- Two of these carry the tail rotor pod of a delivery drone. Each runs level from the pod's hub to the frame.
- Datum: an upright M3 bolt through the hub.
- Hub: a round socket of 25.1 mm bore, from 13 mm behind the bolt to 16 mm ahead of it. The bolt crosses the socket's axis.
- Frame: two clamps of 25.1 mm bore, each 7 mm wide, centred 301 and 382 mm ahead of the bolt. There is 15 mm of free room beyond the second.
- A light fairing rides on it by ribs of 25.2 mm bore, at 70 and 190 mm.
- Load at full thrust: 53 N upward at the bolt. The pod should rise by no more than 3 mm.
- Every gram counts, as it flies.
- Outdoor air, some damp.
- Yearly need: 100.

Socket and clamps call for a round outside of 25 mm, which leaves the wall, the length and the material. Drawn aluminium 6061-T6 tube comes to size and needs only a saw cut and one drilling.

With a 1 mm wall the section has 435 mm³. The bending is greatest at the first clamp's edge: 53 N × 297.5 mm = 15.8 N m, or 36 MPa. With the bending between the clamps, the pod rises 53 × 301² × (301 + 81) / (3 × 69,000 × 5,440) = 1.6 mm. A solid bar would weigh 0.53 kg; the tube weighs 82 g.

The length is 402 mm. It fills the hub's socket to 13 mm behind the bolt, and ends 3.5 mm past the second clamp's far edge, so both clamps grip over their full width.

The 3.4 mm cross hole lies at the bolt, where the bending from thrust is almost nil. There are no holes near the clamps.

The model, in build123d:

```python
"""Tail spar."""

from functools import cache
from build123d import *

SPAR_D = 25
SPAR_WALL = 1
TAIL_SPAR = (-13, 389)
M3_CLEAR = 3.4


def rod(d, start, way, length):
    return Solid.make_cylinder(d / 2, length, Plane(start, z_dir=way))


def spar(ends, cross_holes):
    """cross_holes: diameter, place, and how far the hole goes up from the underside."""
    with BuildPart() as tube:
        with BuildSketch(Plane.YZ.offset(ends[0])):
            Circle(SPAR_D / 2)
            Circle(SPAR_D / 2 - SPAR_WALL, mode=Mode.SUBTRACT)
        extrude(amount=ends[1] - ends[0])
        add([rod(d, (u, 0, -SPAR_D / 2), (0, 0, 1), depth) for d, u, depth in cross_holes], mode=Mode.SUBTRACT)
    return tube.part


@cache
def make_tail_spar():
    return spar(TAIL_SPAR, [(M3_CLEAR, 0, SPAR_D)])


result = make_tail_spar()
```
